The camera of a mapping drone looks straight down through a round opening, 72.4 mm across, in a belly skin 1 mm thick, and this part finishes that opening and keeps dust and grass out of the equipment space above. Measured up from one datum, the sloping belly lies at 88 mm at the front of the opening and 75 mm at its rear, the lens's front ring at 85 mm, and the underside of a plywood floor, with a 65 mm hole on the same axis, at 109 mm. A foam cradle, glued on the floor, seats the camera and so closes the gap round the lens from above. The lens is 62 mm across, with front glass of 22 mm, 4 mm above the front ring, that sees 27° to each side and 32° into the corners of the picture; 150 surrounds are needed a year, for −20 to +40 °C.

A ring on a sloping, curved belly has a different height at every point. Sintered PA12 gives that shape directly, without a mould.

The rim is 72 mm across, so 0.2 mm is left for glue in the opening. It follows the belly, stands 0.4 mm proud of it, and runs 1.7 mm past the skin's inner face to give the glue some depth. From the rim a tube with a 1.2 mm wall rises to the floor, where it is glued. It closes the space round the lens and ties the cut belly to the floor.

The bore is 65 mm, which leaves 1.5 mm round the lens and matches the floor's hole. It does not clip the picture: 14 mm below the glass, at the rim's lowest edge, the view into the corners has grown to a radius of 11 + 14 × tan 32° = 20 mm, against 32.5 mm.

The part in build123d (millimetres):

```python
"""Lens surround. A rim that follows the belly, on a thin tube that reaches the floor."""

import functools
from build123d import *

LEFT, RIGHT = 1, -1
BASE = (Align.CENTER, Align.CENTER, Align.MIN)
CHORD_STATIONS = (0, 0.08, 0.25, 0.5, 0.78, 1)
BODY_ROWS = [
    (0, 2, 483, 116.5, (104, 93, 72, 72, 80, 95), (132, 175, 196, 192, 173, 140)),
    (22, 3, 484, 116.5, (105, 94, 72, 73, 82, 96), (131, 174, 195, 191, 172, 139)),
    (40, 9, 471, 116.5, (106, 94, 73, 77, 92, 115), (130, 172, 194, 187, 165, 119)),
    (62, 29, 463, 116.5, (107, 93, 77, 86, 102, 115), (129, 166, 186, 173, 147, 119)),
    (84, 58, 455, 116.5, (109, 97, 90, 97, 106, 115), (127, 154, 166, 154, 136, 119)),
    (104, 90, 448, 117, (111, 104, 100, 101, 108, 115), (124, 140, 150, 143, 130, 119)),
    (124, 122, 444, 117, (113, 108, 103, 103, 108, 115), (122, 136, 145, 139, 127, 119)),
]
WING_ROWS = [
    (150, 150, 457, 118, 116.5, 11.5, 22),
    (190, 181, 470, 118.5, 117.5, 11, 16),
    (240, 215, 487, 119, 118.5, 10.5, 13.5),
    (310, 246, 510, 119.5, 119.5, 10.5, 12.5),
    (390, 280, 536, 120, 120, 10.5, 11.5),
    (470, 315, 562, 120.5, 121, 9.5, 10.5),
    (540, 344, 585, 121, 122, 9, 10),
    (585, 367, 600, 122, 123, 8.5, 9),
    (620, 399, 612, 123.5, 124, 8, 7.5),
    (650, 442, 621, 125.5, 126, 7, 6.5),
    (673, 494, 621, 130, 130, 4.5, 4.5),
    (686, 544, 610, 133, 133, 3, 3),
    (690, 574, 597, 135, 135, 2, 2),
]
AIRFOIL_BELOW = (0.4, 0.85, 1.05, 1.02, 0.85, 0)
AIRFOIL_ABOVE = (0.28, 0.77, 0.93, 0.59, 0.18, 0)
WING_EDGE = 3  # thickness of the trailing edge
TAIL_U = 12
BODY_STATIONS = [k / 2 for k in range(15)]
WALL = 1
BOND = 0.2  # glue line, and the play of sintered pieces
LENS_Y = 96
SURROUND_D = 72
SURROUND_BORE = 65
SURROUND_RIM, SURROUND_WALL = 1.5, 1.2  # the rim's height above the glue line inside the skin, and the tube's wall
FLOOR_Z = 109


def faired(points, s):
    """The point at s of the cubic B-spline that these points control; it starts at the first and ends at the last."""
    k = max(min(int(s), len(points) - 2), 0)
    t = s - k
    padded = [[2 * a - b for a, b in zip(*points[:2])], *points, [2 * b - a for a, b in zip(*points[-2:])]]
    weights = ((1 - t) ** 3, 3 * t**3 - 6 * t**2 + 4, -3 * t**3 + 3 * t**2 + 3 * t + 1, t**3)
    return tuple(sum(v * w for v, w in zip(values, weights)) / 6 for values in zip(*padded[k:k + 4]))


@functools.cache
def loft_net():
    """Control points of the half span, one list for each place round the section: lower trailing edge, nose, upper trailing edge."""
    rows = list(BODY_ROWS)
    for x, front, rear, z_front, z_rear, below, above in WING_ROWS:
        low = [z_front + (z_rear - z_front - WING_EDGE / 2) * t - below * f for t, f in zip(CHORD_STATIONS, AIRFOIL_BELOW)]
        high = [z_front + (z_rear - z_front + WING_EDGE / 2) * t + above * f for t, f in zip(CHORD_STATIONS, AIRFOIL_ABOVE)]
        rows.append((x, front, rear, z_front, low, high))
    rows = [(-row[0], *row[1:]) for row in rows[2:0:-1]] + rows
    shares = (*CHORD_STATIONS[::-1], 0, *CHORD_STATIONS)
    return list(zip(*([(x, front + (rear - front) * t, z) for t, z in zip(shares, (*low[::-1], nose, *high))] for x, front, rear, nose, low, high in rows)))


@functools.cache
def rib_line(s):
    return [faired(line, s + 2) for line in loft_net()]


def skin(s, u):
    """The point of the skin at row s and place u round the section, and the outward normal there."""
    at = lambda ds, du: Vector(faired(rib_line(s + ds), u + du))
    return at(0, 0), (at(0.01, 0) - at(-0.01, 0)).cross(at(0, 0.01) - at(0, -0.01)).normalized()


def inner_point(s, u, depth):
    """The point that lies depth inside the skin, in the plane of its row."""
    point, normal = skin(s, u)
    across = Vector(0, normal.Y, normal.Z)
    return point - across * (depth / across.length**2)


def skin_section(s, depth=0, side=LEFT):
    """The section at row s, depth inside the skin. An inner one runs out past the trailing edge, and leaves the shell open there."""
    places = [k / 2 for k in range(2 * TAIL_U + 1)]
    if depth:
        places[0], places[-1] = -0.02, TAIL_U + 0.02
    points = [flipped(inner_point(s, u, depth), side) for u in places]
    return Wire([Edge.make_spline(points, parameters=places), Edge.make_line(points[-1], points[0])])


@functools.cache
def body_loft(depth=0):
    return Solid.make_loft([skin_section(s, depth, RIGHT) for s in BODY_STATIONS[:0:-1]] + [skin_section(s, depth) for s in BODY_STATIONS])


def room(lift=0):
    """What bonded pieces may fill inside the shells."""
    return body_loft(WALL + BOND).moved(Pos(0, 0, lift))


def flipped(vector, side):
    x, y, z = Vector(vector)
    return Vector(side * x, y, z)


with BuildPart() as surround:
    Cylinder(SURROUND_D / 2, FLOOR_Z, align=BASE)
    add(room(SURROUND_RIM).moved(Pos(0, -LENS_Y, 0)), mode=Mode.SUBTRACT)
    Cylinder(SURROUND_BORE / 2 + SURROUND_WALL, FLOOR_Z, align=BASE)
    Hole(SURROUND_BORE / 2)
    add(body_loft(-2 * BOND).moved(Pos(0, -LENS_Y, 0)), mode=Mode.INTERSECT)

result = surround.part
```
